A flat three-wire lead, 4.5 × 1.5 mm, leaves a splash-proof housing across the joint between its bottom cover and its case. It needs a seal that also relieves the wires of bending and pulling.

Datum: joint plane z = 0, outer wall face x = 0, outward positive.
- The cover has a notch 5.8 wide, with its floor at z = −2.3, through a wall 1.25 thick. The case closes it at z = 0, with a face from x = −0.53 to −0.25; inward of that face is the O-ring's groove, 0.45 high.
- Behind the wall is a pocket 7.1 wide and 2.2 deep, from z = −3.0 to 1.2.
- The housing's O-ring, 0.6 cord, crosses the notch on top at x = −1.25 to −0.65, so the wires must stay below it.
- Outside, the lead should emerge at z = −0.5. Nothing may reach beyond x = 6.

Expect spray, dust and some oil. Quantity: 100,000 a year.

The notch is rigid and the lead is uneven, so the seal has to come from squeezed rubber. NBR bears the oil. It is moulded, with a slide for the wires' passage.

The neck is 6.1 wide and 2.5 high in a notch of 5.8 × 2.3. The wires take up 1.5 of that height, so the rubber above and below them is squeezed by a fifth, which seals and grips the lead. Under the groove the O-ring does the pressing: neck and ring, 3.1 high together, go into 2.75, and without the wires' 1.5 that is again about a fifth. The passage slopes down inward at 6°, which takes the wires under the O-ring while they still emerge at z = −0.5.

An inner collar, 6.9 × 3.9 × 1.1, stops the grommet pulling out. An outer collar of the same size, straddling the joint, stops it pushing in. The sleeve outside is 5.0 long, so the wires do not bend over the wall's edge; it ends in an oblong mouth.

The part in OpenSCAD (millimetres):

```openscad
// Grommet. Its origin lies behind the middle of its mouth, in the outer face of the bottom cover and 0.5 below the joint.
//
// Names in _Z are heights above the cover's underside, where the joint is at 5.9.

$fn = 96;

CASE_L = 40.5;
LOWER_JOINT_Z = 5.9;
LEAD_IN = 0.3;
SCREW_X = 17.5;
ROOM_OFFSET = 1.6;  // the case's rebate passes this far outside the axes of the housing's screws
SPIGOT_PLAY = 0.1;
SPIGOT_OFFSET = ROOM_OFFSET - SPIGOT_PLAY;
BLEND_R = 0.2;
LIP_Z = 6.9;
LEAD_Z = 5.4;
LEAD_D = 1.5;
LEAD_WEB = 0.5;
LEAD_SLOPE = 6;  // inside the grommet the lead dips under the housing's O-ring
GROMMET_W = 6.1;
GROMMET_H = 3.1;
GROMMET_L = 5.0;
MOUTH_WALL = 0.5;
MOUTH_L = 0.6;
COLLAR_W = 6.9;
COLLAR_H = 3.9;
COLLAR_T = 1.1;
NOTCH_Z = 3.6;
NECK_SQUEEZE = 0.1;

neck = CASE_L / 2 - SCREW_X - SPIGOT_OFFSET;
eps = 0.01;

// Extrudes a profile, drawn across the grommet, along +x from the given x
module along_x(x, length) {
    translate([x, 0, 0]) rotate([90, 0, 90]) linear_extrude(length) children();
}

module rounded_rect(w, h, r) {
    offset(r) square([w - 2 * r, h - 2 * r], center = true);
}

// Rounded block from x = 0, with its outer end's rim filleted
module blended_block(w, h, length, r, blend) {
    rotate([90, 0, 90]) hull()
        for (x = [-1, 1], y = [-1, 1])
            translate([x * (w / 2 - r), y * (h / 2 - r), 0])
                rotate_extrude()
                    polygon(concat(
                        [[0, 0], [r, 0]],
                        [for (i = [0:16]) let (a = i * 90 / 16)
                            [r - blend + blend * cos(a), length - blend + blend * sin(a)]],
                        [[0, length]]));
}

// Three wires and the webs that bond them.
module lead_section() {
    square([2 * LEAD_D, LEAD_WEB], center = true);
    for (i = [-1:1])
        translate([i * LEAD_D, 0]) circle(LEAD_D / 2 - 0.01);
}

// Square to its section where it leaves the grommet
module lead() {
    translate([GROMMET_L, 0, 0]) rotate([0, -LEAD_SLOPE, 0]) rotate([90, 0, 90])
        linear_extrude(4 * GROMMET_L, center = true) lead_section();
}

difference() {
    union() {
        // Sleeve with its oblong mouth, and outer collar
        difference() {
            blended_block(GROMMET_W, GROMMET_H, GROMMET_L, 0.6, BLEND_R);
            along_x(GROMMET_L - MOUTH_L, MOUTH_L + eps)
                rounded_rect(GROMMET_W - 2 * MOUTH_WALL, GROMMET_H - 2 * MOUTH_WALL, LEAD_IN);
        }
        blended_block(COLLAR_W, COLLAR_H, COLLAR_T, 0.7, LEAD_IN);

        // The neck lies in the cover's notch, drawn unsqueezed, 0.1 over at top and bottom; the housing's O-ring runs across it
        along_x(-neck - eps, neck + 2 * eps)
            translate([0, (NOTCH_Z + LOWER_JOINT_Z) / 2 - LEAD_Z])
                square([GROMMET_W, LOWER_JOINT_Z - NOTCH_Z + 2 * NECK_SQUEEZE], center = true);
        along_x(-neck - COLLAR_T, COLLAR_T)
            translate([0, LIP_Z - LEAD_Z - COLLAR_H / 2])
                rounded_rect(COLLAR_W, COLLAR_H, LEAD_IN);
    }
    lead();
}
```
